Design the case of the robot's second link: 150 a year, clean room. x runs from elbow to wrist axis (184.15), z up from the underside.

- Elbow hub, below: face at 0, 54 across, nose 40 × 6.6, six M3 threads on 47 from 30°. A wave washer (29.5 to 34.5 across, 140 N) needs a ceiling at 7.
- Fixed pulley through the floor: skirt 22, teeth from 9.
- Wrist post: foot 38 across, standing at 3, four M3 threads on 28 from 45°.
- Belt: z 9.5 to 21.5, round 28 and 55 mm. Idler 31 across at (92, 12) on a foot at z 4; its M3 screw at (95, 12).
- Hose pillar, M3, at (25, 0).
- Two 2 mm lids at z 29: M2.5 at y ±33.8, x 60, 131 and 151; also at radius 33.8, at 108°, 180° and 252°.
- Turning wrist skirt: 62 across, from 31.5; a 65.5 ring above it from 35.

Load: 1.3 kg at the wrist.

Belt, idler and posts need a closed box with accurate seats at both ends, so I mill it from aluminium billet. It is 75 wide with round ends. The walls are 6 mm, which holds the lids' M2.5 threads.

The floor is 4 mm, and 8.5 up to x 40. There it must take the hub's nose in a bore of 40, 7 deep, and still leave a 1.5 mm ledge for the wave washer. A 30 mm hole lets the pulley's skirt through. The hub's countersunk screws go in from above and end flush, 0.5 under the teeth.

At the wrist a seat of 38, 1 deep, centres the post, which is screwed from below.

From x 174 on, the wall rises to 33.5 round the wrist's skirt. That leaves a gap of 0.5 with a turn in it, which is hard for dust to pass.

The open section alone has I = 48,000 mm⁴, so 12.8 N at the wrist bends it by about 0.008 mm.

The model, in CadQuery:

```python
"""Forearm."""

import math
import cadquery as cq


def circle(pcd, count, start=0):
    """Points on a bolt circle."""
    turns = [math.radians(start + 360 * k / count) for k in range(count)]
    return [(pcd / 2 * math.cos(t), pcd / 2 * math.sin(t)) for t in turns]


PITCH = {2.5: 0.45, 3: 0.5, 4: 0.7, 5: 0.8, 6: 1, 8: 1}
CLEAR = {2.5: 2.9, 3: 3.4, 4: 4.5, 5: 5.5, 6: 6.6}
SINK = 2.24  # head of ISO 10642, in diameters
EDGE = 0.3  # lead-in of the milled bore
LINK = 184.15
WAVE_H = 1
LINK_W = 75
FORE_H = 29
RIM_H = 33.5
RIM_X = LINK - 10
LINK_EDGE = 0.6
WALL = 6
FLOOR = 4
FORE_PAD = 8.5
PAD_X = 40
LID_SCREW_INSET = 3.7
LID_SPLIT = LINK - 45
THROW = 3
FORE_IDLER = (LINK / 2, 12)  # its belt is 501 long
PIVOT_FOOT = (38, 5)
PIVOT_SUNK = 1
PIVOT_SCREWS = circle(28, 4, 45)
ELBOW_NOSE = 40
ELBOW_NOSE_H = 6
ELBOW_SCREWS = circle(47, 6, 30)
RING_RELIEF = 30
ELBOW_RECESS = ELBOW_NOSE_H + WAVE_H
PILLAR_X = 25


def link_outline(z, inset=0):
    width = LINK_W - 2 * inset
    return cq.Workplane("XY", origin=(0, 0, z)).center(LINK / 2, 0).slot2D(LINK + width, width)


def lid_screws(stations):
    """In both side walls."""
    y = LINK_W / 2 - LID_SCREW_INSET
    return [(x, side * y) for x in stations for side in (-1, 1)]


FORE_LID_SCREWS = circle(LINK_W - 2 * LID_SCREW_INSET, 5, 108)[:3] + lid_screws((60, LID_SPLIT - 8))
WRIST_LID_SCREWS = lid_screws([LID_SPLIT + 12])
FORE_ECCENTRIC = (FORE_IDLER[0] + THROW, FORE_IDLER[1])

link = link_outline(0).extrude(RIM_H).faces("<Z or >Z").edges().chamfer(LINK_EDGE)

# the lid's seat
seat = cq.Workplane("XY", origin=(0, 0, FORE_H)).rect(2 * RIM_X, 2 * LINK_W).extrude(RIM_H - FORE_H)
link = link.cut(seat)

# A link's case, with a thicker floor at its root
half = LINK_W / 2 - WALL
floor = (
    cq.Workplane("XY", origin=(0, 0, FLOOR))
    .moveTo(PAD_X, -half)
    .lineTo(LINK, -half)
    .threePointArc((LINK + half, 0), (LINK, half))
    .lineTo(PAD_X, half)
    .close()
    .extrude(FORE_PAD - FLOOR)
    .edges("|Z and <X")
    .fillet(7)
)
link = link.cut(link_outline(FORE_PAD, WALL).extrude(RIM_H - FORE_PAD)).cut(floor)

# A milled bore with a lead-in
link = (
    link.faces("<Z")
    .workplane(origin=(0, 0, 0))
    .hole(ELBOW_NOSE, ELBOW_RECESS)
    .faces("<Z")
    .edges(cq.selectors.RadiusNthSelector(0))
    .chamfer(EDGE)
)
link = link.faces("<Z").workplane(origin=(0, 0, 0)).hole(RING_RELIEF)

link = (
    link.copyWorkplane(cq.Workplane("XY", origin=(0, 0, FORE_PAD)))
    .pushPoints(ELBOW_SCREWS)
    .cskHole(CLEAR[3], SINK * 3, 90)
    .pushPoints([(PILLAR_X, 0)])
    .hole(3)  # the elbow hub covers it from below
)

# Where a pivot post stands in a link's far end
link = (
    link.copyWorkplane(cq.Workplane("XY", origin=(0, 0, FLOOR)))
    .pushPoints([FORE_ECCENTRIC])
    .hole(3)
    .pushPoints([(LINK, 0)])
    .hole(PIVOT_FOOT[0], PIVOT_SUNK)
)
link = (
    link.faces("<Z")
    .workplane(origin=(LINK, 0, 0))
    .pushPoints(PIVOT_SCREWS)
    .cskHole(CLEAR[3], SINK * 3, 90)
)

# Blind threads, with their core holes three pitches deeper
link = (
    link.copyWorkplane(cq.Workplane("XY", origin=(0, 0, FORE_H)))
    .pushPoints(FORE_LID_SCREWS + WRIST_LID_SCREWS)
    .cboreHole(2.5 - PITCH[2.5], 2.5, 7, 7 + 3 * PITCH[2.5])
)

result = link
```
